The navigation electronics of a small boat should come out as one unit for service. They need something to stand on; 200 a year.

Datum: midway between two M4 inserts at y ±34, x forward.
- Two existing shelves support it from x -8 to 8, outward from y ±27. Ahead of that there is nothing beneath.
- Three modules 28 mm wide begin at x 6: 74 mm long at y -82, 56 mm at y -52 and 60 mm at y -22.
- An autopilot, 44 x 44 mm, is centred at (28, 17), a diode, 14 x 36 mm, at (71, 17) and a converter, 15 x 42 mm, at (76, -44). All six stick on with foam tape and weigh 166 g together.
- A bulkhead stands at x 103.
- The unit leaves through a hatch opening of 242 x 196 mm.
- It must survive a 5 g jolt in a damp bay.

With only two screws to undo, the shelf has to hang forward from its aft edge. The load allows that. At 5 g the six devices weigh 8 N, centred about 32 mm ahead of the support, and a plate 137 mm wide and 1.5 mm thick then sees about 7 MPa on average, its own weight included, and more round the two screws.

So a flat piece of aluminium is enough, with no flange to catch on the way out. It is cut by laser from 5052, which stands the damp bare. The devices set its outline: 92 x 137 mm, ending 0.5 to 1 mm outside the converter, the outer module and the autopilot. That passes the hatch opening easily and stays 19 mm clear of the bulkhead.

Two 4.5 mm holes lie 8 mm from the aft edge, clear of every module, so a key reaches the screws from above. There are no holes for the devices, because tape holds them and any of them can later be swapped for another size.

The model, in CadQuery:

```python
"""Radio shelf. The brief's datum, midway between the inserts, lies at x = 313, y = 0 here; z = 0 is the underside."""

import cadquery as cq

RAIL_Y = 34
POST_W = 16
POST_X = 313
RADIO_SHELF_L, RADIO_SHELF_Y, RADIO_SHELF_T = 92, (-97, 40), 1.5  # it comes out through the hatch on two screws
SIDES = (1, -1)  # port, starboard

shelf = (
    cq.Workplane("XY")
    .center(POST_X - POST_W / 2 + RADIO_SHELF_L / 2, sum(RADIO_SHELF_Y) / 2)
    .rect(RADIO_SHELF_L, RADIO_SHELF_Y[1] - RADIO_SHELF_Y[0])
    .extrude(RADIO_SHELF_T)
    .edges("|Z")
    .fillet(4)
    .faces(">Z")
    .workplane(origin=(0, 0, 0))
    .pushPoints([(POST_X, side * RAIL_Y) for side in SIDES])
    .hole(2 * 2.25)
)

result = shelf
```
